Needed: the support for one end of a boom's pivot pin, on the deck of a duct robot. One stands on each side of the boom, and the same part should serve both.

- Pivot axis: 42 mm above the deck.
- Pin: 8 mm across, 60 mm long, centred on the boom. It must not wander out sideways.
- The support's inner face stands 21.2 mm from the boom's middle plane, where it clears the boom's bushes by 0.2 mm.
- Deck: two M5 screws from below, 20 mm apart along the robot and centred under the pivot, 9 mm out from the inner face. They reach 9 mm above the deck.
- A lamp housing begins 19.8 mm out from the inner face.
- Load: the lift ram pulls up to 220 N upward on each support.
- 300 a year.

Since the pin is 60 mm long, it reaches 30 - 21.2 = 8.8 mm into each support. I make the 8 mm hole blind, 9.3 mm deep, so two supports trap the pin between them and no clip or set screw is needed.

The block is milled from 6061, 18 mm thick, which leaves 1.8 mm to the lamp housing and puts the M5 threads in the middle of the thickness. They are tapped 11 mm deep from below for the screws' 9 mm.

In side view it is 36 mm wide with a round top of 18 mm radius about the pivot. It is symmetrical fore and aft, so the same part turns round for the other side. The pull of 220 N presses on the hole with 220 / (8 × 8.8) = 3 MPa, so bare aluminium is enough; the pin needn't turn in it.

The model, in CadQuery:

```python
"""Pedestal. Its inner face is z = 0; the origin is on the pivot's axis, with y up, so the deck is y = -42."""

import cadquery as cq

PITCH = {2.5: 0.45, 3: 0.5, 4: 0.7, 5: 0.8, 6: 1.0}
LEAD_IN = 0.4
DECK_Z = 108
PIVOT_Z = 150
BOOM_R = 18
PIVOT_D = 8
PEDESTAL_T = 18
PEDESTAL_HOLE = 9.3
PEDESTAL_PITCH = 20
PEDESTAL_THREAD = 11


def core_depth(d, depth):
    return depth + 2 * PITCH[d]


def tapped(body, points, d, depth):
    """A blind thread, with the tap drill running on below it."""
    return (
        body.pushPoints(points)
        .circle(d / 2)
        .cutBlind(-depth)
        .pushPoints(points)
        .circle((d - PITCH[d]) / 2)
        .cutBlind(-core_depth(d, depth))
    )


PEDESTAL_H = PIVOT_Z - DECK_Z

pedestal = (
    cq.Workplane("XY")
    .moveTo(-BOOM_R, -PEDESTAL_H)
    .lineTo(BOOM_R, -PEDESTAL_H)
    .lineTo(BOOM_R, 0)
    .threePointArc((0, BOOM_R), (-BOOM_R, 0))
    .close()
    .extrude(PEDESTAL_T)
    .moveTo(0, 0)
    .circle(PIVOT_D / 2)
    .cutBlind(PEDESTAL_HOLE)
)
pedestal = (
    pedestal.faces("<Z")
    .edges("%CIRCLE")
    .edges(cq.selectors.RadiusNthSelector(0))
    .chamfer(LEAD_IN)
)

deck = cq.Workplane("XZ", origin=(0, -PEDESTAL_H, PEDESTAL_T / 2))
pedestal = tapped(
    pedestal.copyWorkplane(deck),
    [(i * PEDESTAL_PITCH / 2, 0) for i in (-1, 1)],
    5,
    PEDESTAL_THREAD,
)

result = pedestal
```
